Design the cross-piece that takes the knock when a 225 kg greenhouse robot runs into a post. It moves at 0.73 m/s at most, and its drives can then go on pushing with 2.65 kN at most.

Take the outside of the front skin as zero, and heights from the bed. Two stubs, 30 square, end 33 behind the skin; they are centred 180 high and 202.5 to each side of the middle. The skin is 1.5 thick, and the body is 437 wide inside. The battery's floor lies at 195, so nothing may rise above that. The battery and two motors begin 29 to 30 behind the skin and must not be hit.

A bent bumper after a full-speed collision is acceptable. The place is damp and dusty. 100 a year.

I treat it as a beam on two stubs, 405 mm apart, struck in the middle. A 30 × 30 × 2 box tube matches the stubs and has a section modulus of about 1,870 mm³. The steady push gives 2,650 × 0.405 / 4 = 268 N·m, or 144 MPa, so mild steel S235 stays elastic.

The collision is another matter: ½ × 225 × 0.73² = 60 J, and the drives push on meanwhile. The tube begins to yield at about 4.3 kN and folds at 4 × 235 × 2,260 / 405 = 5,240 N, where 2,260 mm³ is its plastic modulus. The drives use up 2,650 N of that, so the blow takes 60 / (5.24 − 2.65) = 23 mm of bending, and the tube's spring adds about 1 mm. Its front face lies 3 mm behind the outside of the skin, so it has about 26 mm before a post reaches the motors. That is just enough; the welds to the stubs, which I count as free to turn, make the tube stiffer than this.

It is sawn to 435 mm, flush with the outer sides of the stubs and 1 mm clear of the shell at each end. It is welded to the stubs, and has no holes or bends.

The model, in build123d:

```python
"""Bumper. It lies along z, which is across the robot, with its middle at the origin: 18 behind the outside of the skin and 180 above the bed."""

from build123d import *

SKIN = 1.5
BODY_HALF = 220  # half width
RIVET_NUT_HEAD = 1
TUBE, TUBE_WALL, TUBE_CORNER = 30, 2, 3
FRAME_OUT = BODY_HALF - SKIN - RIVET_NUT_HEAD


def box_section(width, height, wall, radius=TUBE_CORNER):
    with BuildSketch() as section:
        RectangleRounded(width, height, radius)
        RectangleRounded(width - 2 * wall, height - 2 * wall, radius - wall, mode=Mode.SUBTRACT) if radius > wall else Rectangle(width - 2 * wall, height - 2 * wall, mode=Mode.SUBTRACT)
    return section.sketch


with BuildPart() as bumper:
    extrude(box_section(TUBE, TUBE, TUBE_WALL), FRAME_OUT, both=True)

result = bumper.part
```
